At the rear of a drawer-type slide, one piece should cushion the shutting stroke and hold the slide shut. Positions: x from the fixed member's back, whose web face is at x = 1.2; y rearward from its front end; z from mid-height.

It sits on a steel tab 16 mm wide, y = 397.3 to 398.5, that rises from the web. From x = 6.5 the tab has barbs, 0.6 mm out each side, and it ends at x = 8.5. The tab's root has a bend of 1.2 mm inside radius.

Two prongs of the intermediate member arrive at y = 380, z = ±4.2 to ±8.8, from x = 1.6 to 5.2, rounded off by their bend above x = 2.8. They bring 0.68 J, to be absorbed in about 4.5 mm. The inner member's rear tab rests at y = 389.8 to 391. It has a notch 7 mm wide, open toward the web, from x = 7.4 to 10.2, and should let go at about 10 N. The inner member's web lies at x = 12.8.

Room temperature; 50,000 a year.

Cushion, catch and fastening can all be one TPU moulding, pulled in one direction.

The long, low foot starts at y = 380, where the prongs arrive. It is 17.6 mm wide and 4 high, and two slots of 8 × 3 mm soften it. With 4.5 mm of give the peak is 2 × 0.68 / 0.0045 = 300 N. The taller body starts at y = 395.5, so the inner member's tab has the same 4.5 mm before it touches.

The catch is a round nose, 8.4 mm across, in front of a 7 mm neck. The notch snaps over it and grips 2.4 mm of its height. A 5 mm bore lets the nose squeeze; the 10 N release has to be confirmed by test.

The bumper pushes down over the steel tab until the barbs spring out above a step at x = 6.3. The slot's foot is widened for the tab's bend.

The part in OpenSCAD (millimetres):

```openscad
// Bumper.

$fn = 96;

LENGTH = 400;
OUTER_T = 1.2;
MIDDLE_T = 1.2;
MIDDLE_REAR = 380;
RIDGE_X = 4.6;
RIDGE_TOP = RIDGE_X + MIDDLE_T / 2;
INNER_T = 1.2;
INNER_TAB_Y = 391;
FORK_W = 7;
BUMPER_TAB = [398.5, 1, 16, 5.9, 0];
FIT = 0.2;   // room at the root of the tab and under its barbs
GIVE = 4.5;  // how far the bumper's foot gives before the inner member meets its body
BUMPER_W = 19;
BUMPER_TOP = 9.8;
FOOT_W = 17.6;
FOOT_SLOT = [8, 3];
FOOT_SLOT_Z = 5.5;
NOSE = 8.4;
NOSE_BORE = 5;
EPS = 0.01;

face = BUMPER_TAB[0];
width = BUMPER_TAB[2];
height = BUMPER_TAB[3];
body_y = INNER_TAB_Y + GIVE;
nose_y = INNER_TAB_Y - INNER_T - sqrt(pow(NOSE, 2) - pow(FORK_W, 2)) / 2;

// Extrudes a profile, drawn in y and z, from x0 to x1.
module extrude_x(x0, x1) {
    translate([x0, 0, 0])
        rotate([90, 0, 90])
            linear_extrude(height = x1 - x0)
                children();
}

// Rectangle from y0 to y1, centred on z = 0, with rounded corners.
module rounded_rect(y0, y1, w, r = 0.5) {
    offset(r = r)
        offset(delta = -r)
            translate([y0, -w / 2])
                square([y1 - y0, w]);
}

// Room for the bend at the root of the bumper's tab.
module bumper_root_room() {
    translate([OUTER_T, face - OUTER_T, 0])
        cube([2 * OUTER_T, 2 * OUTER_T, width + FIT], center = true);
}

// body, round the tab
module body() {
    extrude_x(OUTER_T, BUMPER_TOP)
        rounded_rect(body_y, LENGTH, BUMPER_W);
}

module foot_slots() {
    for (z = [FOOT_SLOT_Z, -FOOT_SLOT_Z])
        translate([body_y - FOOT_SLOT[0] / 2, z])
            hull()
                for (side = [-1, 1])
                    translate([side * (FOOT_SLOT[0] - FOOT_SLOT[1]) / 2, 0])
                        circle(d = FOOT_SLOT[1]);
}

// the long, low foot cushions the intermediate member
module foot() {
    extrude_x(OUTER_T, RIDGE_TOP)
        difference() {
            rounded_rect(MIDDLE_REAR, face, FOOT_W);
            foot_slots();
        }
}

// the round nose snaps through the inner member's fork
module nose() {
    extrude_x(RIDGE_TOP - EPS, BUMPER_TOP) {
        translate([nose_y, 0])
            circle(d = NOSE);
        translate([nose_y, -FORK_W / 2])
            square([INNER_TAB_Y - nose_y, FORK_W]);
    }
}

// hollow of the nose, and slot for the tab
module hollow() {
    extrude_x(0, BUMPER_TOP + EPS)
        translate([nose_y, 0])
            circle(d = NOSE_BORE);
}

module tab_slot() {
    extrude_x(0, BUMPER_TOP + EPS)
        translate([face - OUTER_T, -width / 2])
            square([OUTER_T, width]);
}

// the step that the barbs catch over
module step() {
    extrude_x(OUTER_T / 2 + height - FIT, BUMPER_TOP + EPS)
        translate([face - OUTER_T, -BUMPER_W / 2 - EPS])
            square([BUMPER_W, BUMPER_W + 2 * EPS]);
}

difference() {
    union() {
        body();
        foot();
        nose();
    }
    hollow();
    tab_slot();
    step();
    bumper_root_room();
}
```
